The hub links ten rotor magnets to a motor shaft. Zero is the shaft collar's rear face, rearward positive.

The shaft's seat is 17.03 mm from 0 to 11, where a bearing begins. It has a key 4 mm wide and 8 long, centred at 5.5 and standing 1.5 proud. The magnets are arcs of 29 mm inner radius and 30 degrees, 22 long, bonded on from -8.5 to 13.5. Their field must close through the hub.

To keep the motor short, both bearing housings reach inside the hub. Each is 40 mm across; the front one ends at -1 and the rear one starts at 11. Neither may touch.

Speed is 3,000 rpm both ways. Torque is 2 N m, with 5 in emergency stops. The hub runs dry inside a sealed motor. We need 300 a year.

The magnets need iron behind them, so the hub is steel; aluminium would leave the field no return path. Free-cutting 11SMnPb30 is magnetic, turns cleanly and is strong enough here.

The section is an H on its side: a rim 58 mm outside and 22 long, joined to the bore by a 10 mm web. The recesses on each side are 50 mm across. That leaves 5 mm round the bearing housings and 1 mm between them and the web, and a 4 mm rim to carry the flux from pole to pole.

The 17 mm bore is pressed on the shaft, 0.03 mm tight, and a broached keyway backs it up. In a stop the key alone would see 5 / 0.0085 = 590 N. Rim and bore are turned in one chucking, because any runout between them shows up directly in the air gap.

The model, in FreeCAD:

```python
"""Rotor hub. Its front end lies on z = 0 and z runs rearward, so the shaft collar's rear face, the brief's zero, is at z = 8.5.

Names that begin with Z_ are stations along the whole machine's axis, where that face is at 132.
"""

import FreeCAD as App
import Part
from FreeCAD import Vector

EDGE = 0.5  # chamfer and lead-in
BREAK = 0.3  # broken edge
STATOR_BORE = 66
MAGNET_T = 3.1
BANDING_T = 0.3
AIR_GAP = 0.6
Z_ROTOR, ROTOR_L, ROTOR_RIM_D, Z_ROTOR_WEB, ROTOR_WEB = 123.5, 22, 50, 132, 10
ROTOR_SEAT_D = 17
SHAFT_KEY = (4, 8, 2.5, 1.8)  # DIN 6885
ROTOR_D = STATOR_BORE - 2 * (AIR_GAP + BANDING_T + MAGNET_T)
ROTOR_OUTSIDE = [(ROTOR_D, Z_ROTOR, BREAK), (ROTOR_D, Z_ROTOR + ROTOR_L, BREAK)]
ROTOR_INSIDE = [
    (ROTOR_RIM_D, Z_ROTOR, BREAK), (ROTOR_RIM_D, Z_ROTOR_WEB, 0, 1), (ROTOR_SEAT_D, Z_ROTOR_WEB, EDGE), (ROTOR_SEAT_D, Z_ROTOR_WEB + ROTOR_WEB, EDGE),
    (ROTOR_RIM_D, Z_ROTOR_WEB + ROTOR_WEB, 0, 1), (ROTOR_RIM_D, Z_ROTOR + ROTOR_L, BREAK),
]


def half_section(outline, origin=0):
    """The half section of a turned piece whose own zero lies at the station origin.

    Every corner is square and has a chamfer or, after a 0, a fillet radius.
    """
    points = [Vector(d / 2, 0, z - origin) for d, z, *_ in outline]
    corners = []
    for i, (d, z, *corner) in enumerate(outline):
        point = points[i]
        back = (points[i - 1] - point).normalize()
        ahead = (points(i + 1) if callable(points) else points[(i + 1) % len(points)]) - point
        ahead.normalize()
        size = corner[0] or corner[1]
        start, end = point + back * size, point + ahead * size
        if corner[0]:
            edge = Part.LineSegment(start, end).toShape()
        else:
            inward = back + ahead
            middle = point + inward * size - inward.normalize() * size
            edge = Part.Arc(start, middle, end).toShape()
        corners.append((start, edge, end))
    edges = []
    for i, (start, edge, end) in enumerate(corners):
        following = corners[(i + 1) % len(corners)][0]
        edges += [edge, Part.LineSegment(end, following).toShape()]
    return Part.Face(Part.Wire(edges))


def hub_keyway(key, bore, z, length):
    return Part.makeBox(bore / 2 + key[3], key[0], length, Vector(0, -key[0] / 2, z))


hub = half_section(ROTOR_OUTSIDE + ROTOR_INSIDE[::-1], Z_ROTOR).revolve(Vector(0, 0, 0), Vector(0, 0, 1), 360)
hub = hub.cut(hub_keyway(SHAFT_KEY, ROTOR_SEAT_D, 0, ROTOR_L))

result = hub
Part.show(result)
```
